The motor in a robot's thumb swings with the thumb, and its 1.8 mm lead would flex right at the encoder. This part must stop that. Measure from the swing axis and from the upper face of the worm wheel below. The lead comes out 1.4 mm behind the axis at a height of 4.8 mm, heading backward and down at 45°, from an encoder 10 mm across. It has to leave upward, arches from there to one side, and mustn't touch the wheel; its makers allow a fixed bend of three diameters. The thumb's metal base offers a flat face 4 mm behind the axis with two M2 threads at heights 17.2 and 22 mm, 4.3 mm to the other side. A nylon tie 2.5 mm wide and 1 mm thick is at hand. 200 a year, indoors.

The lead has to turn through 135° in very little height, so I wrap it round a small saddle that moves with the thumb. At a radius of 5.5 mm, three diameters, its underside stays a little over 2 mm above the wheel.

The saddle is 4 mm wide with a 2 mm groove. Its flanks stop 0.2 mm short of the lead's back, so a tie at the mouth bites on the lead and not on the plastic. A slot 1.3 mm wide lets the tie through. From there on the lead is free to flex, far from its solder joints.

The saddle is turned 8° about the motor's axis, so the lead leaves 5.7° off the vertical, toward the side to which it arches. A round clearance keeps the saddle off the encoder. A foot 2 mm thick lies on the base's flat, with two countersunk holes for M2 screws.

A curved groove with a cross slot would need slides in a mould, so I print it in PA12 powder, foot down, and blast it with fine glass beads. They reach the floor of the groove, which tumbling stones hardly would, and that is smooth enough for a lead that lies still.

The part in build123d (millimetres):

```python
"""Lead guide. Origin on the swing axis, 48.3 below the wheel's upper face; z points up, and behind the axis is -x. The thumb's lead lies still in its groove, bent at three diameters, and is tied at its mouth, so nothing flexes at the encoder."""

import math
from collections import namedtuple
from build123d import *

BEND_R, BEND_Z, THUMB_SLANT = 54.3, 100, 45
ROD_X = 6.2
THUMB_SEAT = -16.2
MOTOR_D, HEAD_L, CAN_L, ENCODER_D, ENCODER_L = 12, 13.5, 20, 10, 3
MOTOR_NOSE_L = 5
MOTOR_L = HEAD_L - MOTOR_NOSE_L + CAN_L + ENCODER_L
THRUST_W = 4
COLLAR_W = 0.8
SHIM_T = 0.2
END_PLAY = 0.02
ROD_TAPPED = -3.2
TAP_LEAD = 1.8


class Drive(namedtuple("Drive", "housing screw rod seat thrust_top rod_l")):
    """Lengths along the thumb's drive; here only motor_z counts, which places the motor and so its lead."""
    collar_top = property(lambda self: self.thrust_top - THRUST_W)
    thrust_z = property(lambda self: self.collar_top - COLLAR_W - THRUST_W)
    motor_z = property(lambda self: self.thrust_z - SHIM_T - END_PLAY - MOTOR_NOSE_L)
    screw_top = property(lambda self: self.thrust_top + self.rod_l + ROD_TAPPED - TAP_LEAD)


THUMB_DRIVE = Drive("Thumb drive housing", "Thumb lead screw", "Thumb push rod", THUMB_SEAT, -10.8, 16.2)
BASE_W = 15.6
BASE_TOP = 75
LEAD_D, GUIDE_R, GUIDE_W, GUIDE_LEAN = 1.8, 5.5, 4, 8  # GUIDE_LEAN: about the motor's axis, toward the arch
GUIDE_SEAT = -4
GUIDE_FOOT = 2
GUIDE_FOOT_Z = 58
GUIDE_SCREWS = [(4.3, 65.5), (4.3, 70.3)]
TIE_W = 2.5
TIE_T = 1
TIE_BITE = 0.2
TIE_SLOT_X = -3.2
UP = (Align.CENTER, Align.CENTER, Align.MIN)
THUMB_ON_SWIVEL = Pos(BEND_R, 0, BEND_Z) * Rot(0, 0, 180) * Rot(0, -THUMB_SLANT, 0)
THUMB_LEAD_EXIT = THUMB_ON_SWIVEL * Pos(ROD_X, 0, THUMB_SEAT + THUMB_DRIVE.motor_z - MOTOR_L)
GUIDE_ON_SWIVEL = THUMB_LEAD_EXIT * Rot(0, 0, GUIDE_LEAN) * Pos(GUIDE_R, 0, 0) * Rot(0, THUMB_SLANT, 0) * Rot(0, 0, 180)  # centre of the bend; the lead leaves along z
GUIDE_HOLES = [Pos(GUIDE_SEAT, y, z) * Rot(0, -90, 0) for y, z in GUIDE_SCREWS]


def outline(corners, plane=Plane.XZ):
    """Tangent lines round circles (x, y, radius), anticlockwise; a negative radius is an inside corner, 0 a sharp one."""
    runs = []
    for (x0, y0, r0), (x1, y1, r1) in zip(corners, corners[1:] + corners[:1]):
        a, b = Vector(x0, y0), Vector(x1, y1)
        out = (b - a).normalized().rotate(Axis.Z, -math.degrees(math.acos((r0 - r1) / (b - a).length)))
        runs.append((a + out * r0, b + out * r1))
    with BuildSketch(plane) as sketch:
        with BuildLine():
            for (a, b), (c, _) in zip(runs, runs[1:] + runs[:1]):
                Line(a, b)
                if (c - b).length > 1e-6:
                    TangentArc(b, c, tangent=b - a)
        make_face()
    return sketch.sketch


def window(x0, y0, x1, y1, plane=Plane.XZ, r=0):
    return outline([(x0 + r, y0 + r, r), (x1 - r, y0 + r, r), (x1 - r, y1 - r, r), (x0 + r, y1 - r, r)], plane)


def guide_saddle(r):
    return GUIDE_ON_SWIVEL * outline([(0, 0, r), (r, 10, 0), (1.4 - r, TIE_W, 1.4)])


y, z = GUIDE_SCREWS[-1]
with BuildPart() as groove:
    extrude(guide_saddle(GUIDE_R + LEAD_D), LEAD_D / 2 + 0.1, both=True)
    extrude(guide_saddle(GUIDE_R - LEAD_D / 2), GUIDE_W, both=True, mode=Mode.SUBTRACT)
with BuildPart() as guide:
    extrude(guide_saddle(GUIDE_R + LEAD_D / 2 - TIE_BITE), GUIDE_W / 2, both=True)
    add(groove.part, mode=Mode.SUBTRACT)
    extrude(window(GUIDE_SEAT, GUIDE_FOOT_Z, 10, BASE_TOP), BASE_W, both=True, mode=Mode.SUBTRACT)
    extrude(window(-y, GUIDE_FOOT_Z + 1, y + 3, z + 3, Plane.YZ.offset(GUIDE_SEAT), 3), -GUIDE_FOOT)
    extrude(GUIDE_ON_SWIVEL * window(TIE_SLOT_X, -0.15, TIE_SLOT_X + TIE_T + 0.3, TIE_W + 0.15), GUIDE_W, both=True, mode=Mode.SUBTRACT)
    with Locations(THUMB_LEAD_EXIT * Pos(0, 0, -0.3)):
        Cylinder(ENCODER_D / 2 + 0.3, MOTOR_D, align=UP, mode=Mode.SUBTRACT)
    with Locations(*[at * Pos(0, 0, GUIDE_FOOT) for at in GUIDE_HOLES]):
        CounterSinkHole(1.1, 2.2, GUIDE_FOOT, counter_sink_angle=90)

result = guide.part
```
